Four of these carry the floating cover of a robotic mower and turn its sideways movement into a signal; 80,000 are needed a year. Heights count from the middle of a close-wound spring, 16 mm outside, 12 mm inside and 22 mm long, which must grip the piece over its top 5 mm. A rubber socket in the cover turns on a 10 mm ball centred at +38. A rubber bellows with a 6.6 mm neck, 3.8 mm long, seals round the piece between +23.5 and +27.5. A 5 × 5 mm magnet must sit with its lower face at -22, over a sensor. The piece leans 13° any way about the spring's middle. Below, it moves in a bore 13.4 mm wide at -11 and 18 mm wide at -22, with a floor at -23. At worst one piece takes a 20 N push at the ball.

This is a lever: ball above, spring in the middle, magnet below. A 2 mm bump moves the magnet about 1.2 mm.

A 12.1 mm stub enters the 12 mm spring and is gripped by its last coils; a 16 mm shoulder seats on the spring's end. Two collars at 22.3 and 27.5 mm keep the bellows' neck in place.

The tail is 7.2 mm across at the magnet. At 13° its edge reaches about 8.5 mm from the axis, inside the bore's radius of 9 mm, and stays 0.7 mm off the floor.

Under 20 N the highest stress is beside the lower collar: 20 × 14.5 = 290 N mm on a 6.8 mm tube, about 10 MPa. PA6-GF30 is stiff enough to pass the movement on.

The mould parts along the axis. A core pin from each end leaves the magnet's seat and hollows stub and ball, which would otherwise sink; 2 mm of plastic remains between the pins.

CAD program (build123d, mm):

```python
"""Post."""

import math
from build123d import *

def tan(degrees):
    return math.tan(math.radians(degrees))


MAGNET_D = 5
GLUE_GAP = 0.05
POST_L = 38
POST_BALL = 10
POST_FOOT = -22
POST_SPRING = dict(wire=2, outer=16, length=22, pitch=2.02, gripped=5, tension=14)  # wound coil on coil, with so many N of initial tension, which keeps the cover centred on a slope
POST_SPRING_END = POST_SPRING["length"] / 2
CUT = Mode.SUBTRACT


def outline(corners, plane=Plane.XY):
    """A closed wire through corners (x, y) or (x, y, radius)."""
    ends, edges = [], []
    for before, here, after in zip(corners[-1:] + corners[:-1], corners, corners[1:] + corners[:1]):
        at, radius = Vector(*here[:2]), here[2] if len(here) > 2 else 0
        a, b = (Vector(*before[:2]) - at).normalized(), (Vector(*after[:2]) - at).normalized()
        half = math.acos(max(a.dot(b), -1)) / 2
        run = radius / math.tan(half)
        ends.append((at + a * run, radius and at + (a + b).normalized() * (radius / math.sin(half) - radius), at + b * run))
    for (start, crown, end), following in zip(ends, ends[1:] + ends[:1]):
        if isinstance(crown, Vector):
            edges.append(Edge.make_three_point_arc(start, crown, end))
        edges.append(Edge.make_line(end, following[0]))
    return plane.from_local_coords(Wire(edges))


def peg(d, z0, z1, draft=0.0, at=(0, 0), plane=Plane.XY):
    """A round of diameter d at z1 that widens toward z0 by the draft."""
    foot = Plane(plane.from_local_coords((*at[:2], z0)), x_dir=plane.x_dir, z_dir=plane.z_dir * math.copysign(1, z1 - z0))
    high = abs(z1 - z0)
    return Solid.make_cone(d / 2 + high * tan(draft), d / 2, high, foot) if draft else Solid.make_cylinder(d / 2, high, foot)


def turned(corners):
    """A half section of corners (radius, z), revolved about z."""
    return Solid.revolve(Face(outline(corners, Plane.XZ)), 360, Axis.Z)


def post_cores():
    """The magnet's seat, and the coring from either end that keeps stub and ball from sinking."""
    seat, floor = MAGNET_D / 2 + GLUE_GAP, POST_FOOT + MAGNET_D
    return [turned([(0, POST_FOOT - 5), (seat, POST_FOOT - 5), (seat, floor), (2, floor), (1.7, 15), (0, 15)]), peg(3, POST_L + POST_BALL, 17, 0.55)]


stub, top = POST_SPRING["outer"] / 2 - POST_SPRING["wire"] + 0.05, POST_SPRING_END
foot = top - POST_SPRING["gripped"]
with BuildPart() as post:
    with BuildSketch(Plane.XZ):
        Polygon((0, POST_FOOT), (3.6, POST_FOOT), (3.6, POST_FOOT + 6), (3.2, POST_FOOT + 7), (3.2, foot - 4), (stub - 0.6, foot - 0.6), (stub, foot), (stub, top), (POST_SPRING["outer"] / 2, top),
                (POST_SPRING["outer"] / 2, top + 1.6), (4.4, top + 2.4), (3.6, 22.3), (4.8, 22.3), (4.8, 23.5), (3.4, 23.5), (3.4, 27.5), (4.8, 27.5), (4.8, 28.7), (3.2, 28.7), (3.2, POST_L), (0, POST_L), align=None)
        with Locations((0, POST_L)):
            Circle(POST_BALL / 2)
        split(bisect_by=Plane.YZ)
    revolve(axis=Axis.Z)
    add(post_cores(), mode=CUT)

result = post.part
```
